Once per picture this cam turns anticlockwise in a camera's film stop, on a 2.15 mm pin whose head is 3.17 mm above the plate. A gear wheel, 0.61 mm thick with a 4 mm bore, must run true on it and drive it by friction through a 4.2 x 7 mm spring washer, 0.5 mm high when pressed to 10 N. Two levers touch the cam between 0.35 and 1.26 mm above the plate. A slide at 3 o'clock must be free to come within 2.75 mm of the axis at the start and be driven out to 5.5 mm by 240 degrees; from there a lever at 12 o'clock rides at least 4.8 mm out, until after the full turn its 1.2 mm wide lug drops to 3.9 mm and stops the cam. The yearly number is 20,000.

Two followers read one outline at different times, so a single flat cam can serve both. A flat 2.75 mm from the axis lets the slide in, a land of 4.8 mm radius carries the lever, and a crest of 5.5 mm drives the slide out. The notch is 2.5 mm wide, over twice the lug, so the lug has time to drop before the notch's wall catches it. Its floor lies just below 3.9 mm, so the lug never bottoms.

The cam is 1.15 mm thick, from 0.3 to 1.45 mm, and covers both levers' height. A hub of 3.97 mm carries the gear with 0.03 mm of play. Its end is riveted out to 5.2 mm over the washer, which keeps the clutch pressed.

This outline with its hub suits zinc die casting: no undercuts and no cutting of the profile. Only the bore is reamed, to 2.2 mm, in a jig that centres on the hub, because the gear's mesh depends on both.

The model, in FreeCAD:

```python
"""Cam wheel. Its flat lets the count slide fall and its crest pushes it home; the stop lever rides on land and crest into the notch."""

from math import acos, cos, degrees, radians, sin
import FreeCAD as App
import Part
from FreeCAD import Vector

THIN = 0.61
WAVE = 0.5
CAM_R, LAND_R, NOTCH_R, FLAT_R, CAM_Z, HUB_D, HUB_L = 5.5, 4.8, 3.9, 2.75, (0.3, 1.45), 3.97, 3.1
CAM_BORE = 2.2


def polar(r, angle, centre=Vector(0, 0, 0)):
    return centre + Vector(r * cos(radians(angle)), r * sin(radians(angle)), 0)


def rod(d, z0, z1):
    return Part.makeCylinder(d / 2, z1 - z0, Vector(0, 0, z0))


rim, front, wall = CAM_Z[1] + THIN + WAVE, -1, 1.5
off = (LAND_R - FLAT_R) / (1 + sin(radians(20)))


def edge(x):
    return polar(CAM_R, degrees(acos(x / CAM_R)))


def line(a, b):
    return Part.LineSegment(a, b).toShape()


def arc(a, mid, b):
    return Part.Arc(a, mid, b).toShape()


centre = polar(off, 250)
start = Vector(FLAT_R, centre.y, 0)
notch_wall = Vector(wall, NOTCH_R - 0.3, 0)
notch_front = Vector(front, NOTCH_R - 0.1, 0)

outline = Part.Wire([
    line(start, edge(FLAT_R)),
    arc(edge(FLAT_R), edge((FLAT_R + wall) / 2), edge(wall)),
    line(edge(wall), notch_wall),
    line(notch_wall, notch_front),
    line(notch_front, edge(front)),
    arc(edge(front), polar(CAM_R, 110), polar(CAM_R, 120)),
    line(polar(CAM_R, 120), polar(LAND_R, 149)),
    arc(polar(LAND_R, 149), polar(LAND_R, 200), polar(LAND_R, 250)),
    arc(polar(LAND_R, 250), polar(LAND_R - off, 305, centre), start),
])
outline.translate(Vector(0, 0, CAM_Z[0]))

cam = Part.Face(outline).extrude(Vector(0, 0, CAM_Z[1] - CAM_Z[0]))
cam = cam.fuse(rod(HUB_D, 0.05, HUB_L))
cam = cam.fuse(rod(5.2, rim, HUB_L))  # riveted over the clutch washer
cam = cam.cut(rod(CAM_BORE, 0, 4)).removeSplitter()

result = cam
Part.show(result)
```
